At the nose of a pushed street machine, two upright bars hold up the cross bar that carries the push handles, and take the first knock from a bollard. The lower neighbour is a level 25 mm round tube across the machine, whose axis is the datum. The cross bar above is 20 mm round and parallel, with its axis 51 mm ahead and 174.5 mm up. The bar should meet a bollard at least 30 mm ahead of the cross bar. Behind it stands a sheet housing whose front face is 14 mm behind the datum. A 250 N hand load at the end of one handle can reach one bar as 467 N downward at the cross bar's axis, with 18 N m that tips it forward. Outdoor use; 300 a year.

A straight bar would join the two tubes but leave the cross bar as the foremost part. So the bar is bent outward once, with a 40 mm radius on its centre line. Its front then stands 40 mm ahead of the cross bar, and the one bend keeps it well clear of the housing.

The handle load bends it most at the lower tube: 467 N x 0.051 m + 18 N m = 42 N m. In 20 mm tube with a 1.2 mm wall, whose section modulus is 314 mm³, that gives 133 MPa. S355 carries it with a factor of 2.6, even if nothing else helps.

The tube is bent over a mandrel to keep the thin wall round. Its upper end is notched for 20 mm tube and its lower end for 25 mm, and both are welded. The upper end stops 3 mm short of the cross bar's axis, so that its horns end in a flat 0.5 mm thick and not in a knife edge. The lower end needs no flat: the wider notch ends its horns 7.5 mm short of the axis, at an edge of 37°.

The model, in CadQuery:

```python
"""Bull bar. The piece's origin is on the cross bar's axis, with z along the upper leg, forward and down.
The path is in the machine's coordinates, where the lower tube's axis, the datum, lies at x = 611, z = 967.5."""

import math
import cadquery as cq

WALL = 1.2
ROUND = 25
LIGHT = 20
BEND = 40
HORN_LAND = 3  # the notcher leaves no knife edge
NOSE_X = 611
DECK_Z = 980
FRONT_TUBE_Z = DECK_Z - ROUND / 2
BROW_X = 662
BROW_Z = 1142

brow = cq.Vector(BROW_X, 0, BROW_Z)
knee = cq.Vector(716, 0, 1082)
nose = cq.Vector(NOSE_X, 0, FRONT_TUBE_Z)
upper = knee - brow
lower = nose - knee
turn = upper.getAngle(lower)
setback = BEND * math.tan(turn / 2)


def along_lower(distance):
    """A point on the lower leg's centre line, as x and z from the piece's origin."""
    return distance * math.sin(turn), upper.Length + distance * math.cos(turn)


# The centre line; a notched end stops short, so that its horns keep a land.
line = (
    cq.Workplane("XZ")
    .moveTo(0, HORN_LAND)
    .lineTo(0, upper.Length - setback)
    .tangentArcPoint(along_lower(setback), relative=False)
    .lineTo(*along_lower(lower.Length - HORN_LAND))
)
piece = (
    cq.Workplane("XY", origin=(0, 0, HORN_LAND))
    .circle(LIGHT / 2)
    .circle(LIGHT / 2 - WALL)
    .sweep(line)
)

# Notches for the cross bar and the lower tube
for centre, d in (((0, 0), LIGHT), (along_lower(lower.Length), ROUND)):
    notch = (
        cq.Workplane("XZ")
        .moveTo(*centre)
        .circle(d / 2 + 0.01)
        .extrude((LIGHT + d) / 2 + 5, both=True)
    )
    piece = piece.cut(notch)

result = piece
```
